A 23 kg battery slides into a cargo robot and plugs itself in, out of sight. Two pins on its back must line it up before the plug engages, and stop it if it is pushed too far.

- Datum: the outer face of the battery's 6 mm aluminium back plate. The pin can be fastened from this side only.
- With the drawer shut, the robot's dock wall, 4 mm aluminium, begins 14 mm from the datum. It has an 18 mm hole for each pin.
- The drawer may go in 1 mm further than shut, and no more.
- The plug enters its socket over the last 16 mm of travel. Its contacts float by 2 mm.
- The drawer can arrive 2 mm off centre.
- Pushes of up to 500 N, grit and damp, many battery changes.
- 400 a year.

Guiding, stopping and fastening all lie on one axis, so this is a turned part. Stainless 303 cuts freely and stands grit and damp uncoated.

The pin is 16 mm thick and has 1 mm of play all round in its hole, within the 2 mm that the contacts float. Its last 6 mm taper to 13 mm, which catches a drawer up to 2.5 mm off centre. At 40 mm long it reaches 26 mm past the dock's face. The full diameter is in for 20 mm, so it is guiding 4 mm of travel before the plug arrives.

A 22 mm collar, 13 mm high, stops the drawer 1 mm beyond shut. Even with the pin hard to one side, it overlaps the hole's edge by 1 mm.

An M6 x 35 screw goes in from the tip, its head sunk 11 mm. That leaves 29 mm under the head, and 6 mm of thread fills the back plate exactly.

CAD program (build123d, mm):

```python
"""Guide pin."""

from build123d import *

THICK = 6  # the battery's back plate
CLEAR = {3: 3.4, 4: 4.5, 5: 5.5, 6: 6.6, 8: 9, 10: 11, 12: 13.5}  # clearance holes
PACK_X = 128
PIN_D = 16
PIN_COLLAR = 22
PIN_L = 40
PIN_SINK = 11
OVERRUN = 1  # the shut drawer rests on its gasket; the pins' collars stop it so much further in
DOCK_X = 108


def half_section(*points):
    """Half section of a round piece about z, from (diameter, z) pairs."""
    with BuildSketch(Plane.XZ) as section:
        Polygon(*[(d / 2, z) for d, z in points], align=None)
    return section.sketch


PIN_STOP, PIN_COUNTERBORE = PACK_X - THICK - DOCK_X - OVERRUN, 11
PIN_OUTLINE = [(PIN_COLLAR - 1, 0), (PIN_COLLAR, 0.5), (PIN_COLLAR, PIN_STOP), (PIN_D, PIN_STOP), (PIN_D, PIN_L - 6), (PIN_D - 3, PIN_L)]

with BuildPart() as pin:
    revolve(half_section((0, 0), *PIN_OUTLINE, (0, PIN_L)), Axis.Z)
    with Locations((0, 0, PIN_L)):
        CounterBoreHole(CLEAR[6] / 2, PIN_COUNTERBORE / 2, PIN_SINK)

result = pin.part
```
